Wanted: a link between a hydraulic motor's shaft and a drill spindle, end to end inside a closed housing.

From the shoulder of the spindle's tail, along the axis:
- 0 to 50 mm: the tail, 31.85 mm in diameter, with a key 10 × 8 × 45 mm from 2.5 to 47.5 mm.
- From 52.6 mm: the motor shaft, 32 mm, with a like key from 55.5 to 100.5 mm.
- 103.7 mm: the motor's face.
- Both keys are set 5 mm deep and have round ends.
- The housing's bore is 62 mm.

The link carries 373 N m at 250 rpm and must allow for a slight misalignment of the two shafts. It must stay on the motor when the motor is pulled off. It runs in grease. Build rate: 24 a year.

There is no room for a flexible coupling, so a plain keyed sleeve does the job. It is 103 mm long, which fills the space up to 0.7 mm from the motor's face, and 55 mm outside, 3.5 mm clear of the housing.

The bore is 32.02 mm right through. It fits the motor shaft closely but leaves 0.17 mm on the spindle's tail, and that play takes the misalignment. One bore and one broached keyway from end to end keep both keys in line.

The keys decide the material. Each stands 3 mm into the sleeve over 35 mm of straight length, so 373 N m at 17.5 mm radius presses it with 21.3 kN / 105 mm² = about 200 MPa. That is high, so I use 42CrMo4. Over the keyway 8.2 mm of wall remains.

An M8 set screw at 78 mm, a quarter turn from the key, holds the sleeve on the motor shaft.

The part in FreeCAD (millimetres):

```python
"""Drive sleeve."""

import FreeCAD as App
import Part
from FreeCAD import Vector

M8 = (8, 1.25, 6.8)
LEAD_IN = 0.8
TAIL_D = 32
SPINDLE_KEY = (10, 8, 45, 5)
DRIVE_SLEEVE_D, DRIVE_SLEEVE_L, SLEEVE_SCREW_Z = 55, 103, 78
PY = Vector(0, 1, 0)


def contour(d, length, inside=False, edge=LEAD_IN):
    """Points (r, z) along a turned diameter, with each outside corner chamfered."""
    way = -1 if inside else 1
    r = d / 2
    return [(r - way * edge, 0), (r, edge), (r, length - edge), (r - way * edge, length)]


def half_section(outside, inside, length):
    """The half section of a turned piece."""
    outer = contour(outside, length)
    inner = contour(inside, length, True)
    points = [Vector(r, 0, z) for r, z in outer + inner[::-1]]
    return Part.Face(Part.makePolygon(points + points[:1]))


def keyway(key, bore, length):
    """A broached keyway towards +x."""
    return Part.makeBox(keyway_top(key, bore), key[0], length, Vector(0, -key[0] / 2, 0))


def keyway_top(key, bore):
    return bore / 2 + key[1] - key[3] + 0.3


section = half_section(DRIVE_SLEEVE_D, TAIL_D + 0.02, DRIVE_SLEEVE_L)
sleeve = section.revolve(Vector(0, 0, 0), Vector(0, 0, 1), 360)
sleeve = sleeve.cut(keyway(SPINDLE_KEY, TAIL_D, DRIVE_SLEEVE_L))
sleeve = sleeve.cut(Part.makeCylinder(M8[0] / 2, DRIVE_SLEEVE_D, Vector(0, 0, SLEEVE_SCREW_Z), PY))

result = sleeve.removeSplitter()
Part.show(result)
```
